The front of the drone's pod needs a cap that also holds the airspeed probe. Measure forward from the joint with the lower shell, and height z from the pod's seam.

At the joint the pod is 104 mm wide and reaches from z = −73 to +19. The lower shell, 1.4 mm thick, is bonded to you. Above the seam the hatch butts against you with a small gap, and its 24 mm wide tongue hooks 7 mm under your top rim. The tongue's upper face lies 3.25 mm below the outer surface and pulls up with about 10 N.

The probe is a 6 mm tube on the centreline at z = −27. A collar 15 mm across begins 144 mm behind its tip and must bear inside the cap. At least 115 mm of tube has to stand in clean air. Keep the cap under 60 mm long. The electronics behind it need cooling air, but little rain. 100 a year.

A rounded cap with a probe seat, a bonding lap and air inlets is one piece in sintered PA12, with no tool to pay for at this number. The open back lets the powder out.

The cap stands 47 mm ahead of the joint and is 59 mm long with its bonding lap, 1 mm inside the limit. Its first 14 mm stay solid, and a 6.3 mm bore through them guides the probe and leaves a glue line. The collar bears on the back of this solid nose, so 130 mm of tube stands outside.

Behind that the wall is 3 mm. The hatch tongue therefore passes under the top rim with 0.25 mm to spare. Below the seam a lap 1.7 mm thick reaches 12 mm into the lower shell and gives the adhesive its area.

Two slots, each 16 mm wide and 5 mm high, open through the underside. They face the air stream, while the nose above shields them from falling rain on the ground and in hover. In cruise rain comes in with the air: at 22 m/s, and 1 g of water in a cubic metre of heavy rain, 150 mm² of slots take in at most 12 g an hour. It runs out by the 4 mm drain hole in the lower shell, 71 mm behind the joint.

The part in build123d (millimetres):

```python
"""Nose cone. x runs aft, with the tip at -62 and the joint with the lower shell at -15; z is up from the pod's seam."""

import math
from bisect import bisect
from itertools import accumulate
from build123d import *

BOND = 0.15  # glue line
SEAM = 0.08  # each shell stands this far from its parting plane
POD_ROWS = [  # x, half width, bottom, top, widest line, fullness above, fullness below
    (-62, 6, -33, -21, -27, 2, 2), (-45, 31, -55, 0, -22, 2.1, 2.1), (-15, 52, -73, 19, 0, 2.2, 2.4), (17, 65, -85, 45, 0, 2.3, 2.6),
    (62, 78, -92, 69, 0, 2.4, 2.8), (107, 87, -96, 80, 0, 2.4, 3), (173, 93, -98, 85, 0, 2.4, 3), (240, 95, -100, 81, 0, 2.4, 3),
    (305, 95, -102, 72, 0, 2.5, 3), (385, 95, -104, 64, 0, 2.6, 3), (457, 95, -106, 64, 0, 2.6, 3), (541, 93, -108, 62, 0, 2.6, 3),
    (633, 86, -109, 52, 0, 2.6, 2.9), (690, 75, -109, 38, 0, 2.5, 2.7), (715, 68, -107, 34, -4, 2.4, 2.6), (740, 60, -101, 30, -14, 2.3, 2.4),
    (766, 48, -91, 17, -26, 2.2, 2.2), (792, 31, -72, -2, -34, 2, 2)]
POD_WALL, POD_LIP, POD_LAP, POD_DRAFT = 1.4, 3, 12, {1: 1.5, -1: 2.5}
POD_FIT = POD_WALL + BOND
NOSE_JOINT = -15
PITOT_Z = -27


def block(x0, x1, y0, y1, z0, z1):
    return Solid.make_box(x1 - x0, y1 - y0, z1 - z0, Plane((x0, y0, z0)))


def rod(d, a, b):
    way = Vector(b) - Vector(a)
    return Solid.make_cylinder(d / 2, way.length, Plane(a, z_dir=way))


def slab(x, y, length, width, r, z0, z1):
    """An upright prism with round corners."""
    face = Face.make_rect(length, width, Plane((x, y, z0)))
    return Solid.extrude(face.fillet_2d(r, face.vertices()), (0, 0, z1 - z0))


def cut(*tools):
    for tool in tools:
        add(tool, mode=Mode.SUBTRACT)


def pod_row(x):
    """The pod's sizes at a station, on a curve through the rows that never overshoots them."""
    root = lambda v: math.sqrt(v - POD_ROWS[0][0] + 1)
    knots = [root(r[0]) for r in POD_ROWS]
    k = min(max(bisect(knots, root(x)) - 1, 0), len(knots) - 2)
    h = knots[k + 1] - knots[k]
    t, sizes = (root(x) - knots[k]) / h, []
    for column in list(zip(*POD_ROWS))[1:]:
        rates = [(b - a) / (v - u) for a, b, u, v in zip(column, column[1:], knots, knots[1:])]
        slopes = [rates[0], *(2 * p * q / (p + q) if p * q > 0 else 0 for p, q in zip(rates, rates[1:])), rates[-1]]
        sizes.append((1 + 2 * t) * (1 - t) ** 2 * column[k] + t * (1 - t) ** 2 * h * slopes[k] + t * t * (3 - 2 * t) * column[k + 1] + t * t * (t - 1) * h * slopes[k + 1])
    return sizes


def pod_arch(x, side, inset=0.0, gap=0.0):
    """The upper (side 1) or lower (-1) half of the pod's outline, inset from its outer face and gap off its widest line."""
    half, z0, z1, mid, above, below = pod_row(x)
    lean = [math.hypot(1, b - a) for a, b in zip(pod_row(x - 0.5), pod_row(x + 0.5))]
    half, mid = half - inset * lean[0], mid + side * gap
    high, power = (z1 - inset * lean[2] - mid, above) if side > 0 else (z0 + inset * lean[1] - mid, below)
    draft = math.tan(math.radians(POD_DRAFT[side]))
    fine = []
    for k in range(401):
        c, rise = math.cos(k * math.pi / 400), math.sin(k * math.pi / 400) ** (2 / power) if 0 < k < 400 else 0
        fine.append(complex((half - draft * abs(high) * rise) * math.copysign(abs(c) ** (2 / power), c), mid + high * rise))
    run = [0, *accumulate(abs(b - a) for a, b in zip(fine, fine[1:]))]
    spots = [(min(bisect(run, s), 400) - 1, s) for s in (run[-1] * k / 12 for k in range(13))]
    points = [fine[i] + (fine[i + 1] - fine[i]) * (s - run[i]) / (run[i + 1] - run[i]) for i, s in spots]
    ways = [Vector(0, -draft, way * side) * (run[-1] / 12) for way in (1, -1)]
    return Edge.make_spline([Vector(x, p.real, p.imag) for p in points], ways, parameters=list(range(13)), scale=False)


def pod_outline(x, inset=0.0):
    return Wire([pod_arch(x, side, inset) for side in (1, -1)])


def pod_stations(x0, x1):
    """Closer together toward the nose."""
    tip = POD_ROWS[0][0] - 1
    a, b, count = math.sqrt(x0 - tip), math.sqrt(x1 - tip), max(round((x1 - x0) / 13), 8)
    return [tip + (a + (b - a) * k / count) ** 2 for k in range(count + 1)]


def pod_solid(x0, x1, inset=0.0):
    return Solid.make_loft([pod_outline(x, inset) for x in pod_stations(x0, x1)])


def pod_layer(x0, x1, side, outer=0.0, inner=POD_WALL):
    """A half shell, or a layer inside it."""
    def section(x):
        a, b = (pod_arch(x, side, inset, SEAM) for inset in (outer, inner))
        return Wire([a, Edge.make_line(a @ 1, b @ 1), b, Edge.make_line(b @ 0, a @ 0)])
    return Solid.make_loft([section(x) for x in pod_stations(x0, x1)])


tip = POD_ROWS[0][0]
with BuildPart() as cone:
    add(pod_solid(tip, NOSE_JOINT - BOND))
    cut(pod_solid(tip + 14, NOSE_JOINT + 1, POD_LIP))
    add(pod_layer(NOSE_JOINT - 3, NOSE_JOINT + POD_LAP, -1, POD_FIT + BOND, POD_LIP + 0.4) & block(-40, 20, -80, 80, -100, -3))
    cut(rod(6 + 2 * BOND, (tip - 1, 0, PITOT_Z), (tip + 20, 0, PITOT_Z)))
    cut(*(Location((tip, y, -55), (0, 90, 0)) * slab(0, 0, 5, 16, 2.4, 0, 40) for y in (-11, 11)))  # cooling air comes in under the nose

result = cone.part
```
